The filter box of a sweeper is closed by a flat steel lid, which also carries the suction fan. This piece seals the joint. Datum: the middle of the box.

- Box inside: 304 × 304 mm. The left and right walls end in flanges 30 mm wide.
- Front and rear walls offer only their edges, 2 and 4 mm thick.
- Four M6 bolts at (±170, ±110) mm pass through steel spacers, Ø10 and 4 mm long, which set the gap under the lid.
- Suction is about 1 kPa, with fine dust and vibration.
- The lid comes off for service, and the spacers should not get lost.
- 100 a year.

Since the spacers fix the gap at 4 mm, I cut the seal from 6 mm soft foam. It is squeezed by a third, enough to follow welded flanges that are not quite flat.

The frame measures 364 × 322 mm outside and 304 × 294 mm inside. Each side strip covers its flange's full 30 mm. At front and rear there are only thin edges to seal on, so the strips there are 14 mm wide and reach 5 mm inside the wall. The edge then bites into foam even if the lid sits slightly off.

The four holes are 9.6 mm for 10 mm spacers. The foam grips them, and they lift off with it. Laser cutting needs no die, which suits a hundred pieces.

CAD program (CadQuery, mm):

```python
"""Lid gasket."""

import cadquery as cq

BOX_IN = 152
GASKET = 6
BOX_BOLTS = [(s * 170, y) for s in (-1, 1) for y in (-110, 110)]

gasket = (
    cq.Workplane("XY")
    .rect(2 * BOX_IN + 60, 2 * BOX_IN + 18)
    .rect(2 * BOX_IN, 2 * BOX_IN - 10)
    .extrude(GASKET)
    .edges("|Z")
    .fillet(4)
    .faces(">Z")
    .workplane(origin=(0, 0, GASKET))
    .pushPoints(BOX_BOLTS)
    .hole(9.6)
)

result = gasket
```
